An operator sets the oil level in a tank by pulling a gate up on a round rod. Where the rod passes the tank's sheet cover, it must be guided, wiped and locked at any height.

- Datum: the cover's underside. The cover is 2 mm thick, with a 24.5 mm hole.
- Rod: stainless, 14 mm, moving 150 mm.
- A ring nut M24 x 1.5, 6 mm high, holds the bush from below.
- A cross pin in the rod must meet the bush 10 mm below the datum; that ends the lift.
- An O-ring 13 x 3 wipes the rod.
- A knurled screw M5 x 16, worked from the rear, does the locking.
- The rod's knob comes down to 112 mm above the datum.
- Gate, rod and float weigh about 12 N.
- 200 a year.

Brass runs well against a stainless rod without grease, resists the oil and cuts freely, so the bush is turned from C360 bar. Its 14.2 mm bore gives the rod 0.2 mm of play.

Below the cover it has the M24 x 1.5 thread and ends at 10 mm, where its face stops the cross pin. The O-ring sits there in a groove 4 mm wide and 18.8 mm across. That leaves 2.4 mm for the 3 mm cord, a squeeze of a fifth.

Above the cover stands a 34 mm collar, 17 mm high. It gives the locking screw about 10 mm of thread and keeps its head clear of the cover. The knob still has 93 mm above it.

Finger-tight at 0.3 N m, the screw presses with about 300 N. Friction of 0.15 on both sides of the rod then holds 90 N, against 12 N of weight.

The model, in build123d:

```python
"""Clamp bush. A thumb screw in its collar locks the level gate's rod."""

import math
from build123d import *

RIGHT = (1, 0, 0)
BACK = (0, 1, 0)
CUT = Mode.SUBTRACT


def facing(point, way, across=None):
    """A place at the point with its z along way, and its x along across."""
    return Location(Plane(origin=point, z_dir=way, x_dir=across))


Y_TRAVEL = 250
BED_TOP = 675
WAY_GAP = 4
SKIN = 2
TABLE_Y = Y_TRAVEL / 2
SADDLE = Pos(0, TABLE_Y, BED_TOP)
X_LAND = 120
SLIDE_H = 99
TABLE = SADDLE * Pos(0, 0, X_LAND + WAY_GAP + SLIDE_H)
TANK_TOP = 390
GATE_X = -598
GATE_YS = (-5, 115)
ROD_D = 14
ROD_BUSHES, ROD_BUSH_D, ROD_BUSH_DROP, ROD_GROOVE = [TABLE * Pos(GATE_X, y, TANK_TOP) for y in GATE_YS], 34, 10, (-3, -7)
CLAMP_BUSH_H, THUMB_SCREW_L = 19, 16
LEVEL_LOCK = ROD_BUSHES[0] * facing((0, ROD_D / 2 + THUMB_SCREW_L, CLAMP_BUSH_H - 5), BACK, RIGHT)
BASE = Location()


def rounds(d, span, places=(BASE,), mode=Mode.ADD):
    """A cylinder over the span along z of each place."""
    with Locations(*places), Locations((0, 0, sum(span) / 2)):
        Cylinder(d / 2, abs(span[1] - span[0]), mode=mode)


def bores(d, span, places=(BASE,)):
    rounds(d, span, places, CUT)


def turned(points, mode=Mode.ADD):
    """Revolves an outline of (diameter, z) about z."""
    with BuildSketch(Plane.XZ) as outline:
        Polygon(*[(d / 2, z) for d, z in points], align=None)
    revolve(outline.sketch, Axis.Z, mode=mode)


def seen_from(frame, places):
    return [frame.inverse() * place for place in places]


def stud(d, pitch, shoulder, tip):
    """The outline of a turned thread, from the relief at its shoulder to its chamfered tip."""
    way, core = math.copysign(1, tip - shoulder), round(d - 1.6 * pitch, 1)
    return [(core, shoulder), (core, shoulder + way * 2 * pitch), (d, shoulder + way * 2 * pitch), (d, tip - way), (d - 2, tip)]


def make_rod_bush(top=6):
    """Guides a gate's rod; the O-ring in its groove wipes the rod and drags on it."""
    bore, groove, (upper, lower) = ROD_D + 0.2, ROD_D + 4.8, ROD_GROOVE
    with BuildPart() as bush:
        turned([(bore, -ROD_BUSH_DROP), *reversed(stud(24, 1.5, SKIN, -ROD_BUSH_DROP)), (ROD_BUSH_D, SKIN), (ROD_BUSH_D, top - 1), (ROD_BUSH_D - 2, top), (bore, top),
                (bore, upper), (groove, upper), (groove, lower), (bore, lower)])
    return bush.part


with BuildPart() as bush:
    add(make_rod_bush(CLAMP_BUSH_H))
    bores(5, (-THUMB_SCREW_L - ROD_D / 2, 0), seen_from(ROD_BUSHES[0], [LEVEL_LOCK]))

result = bush.part
```
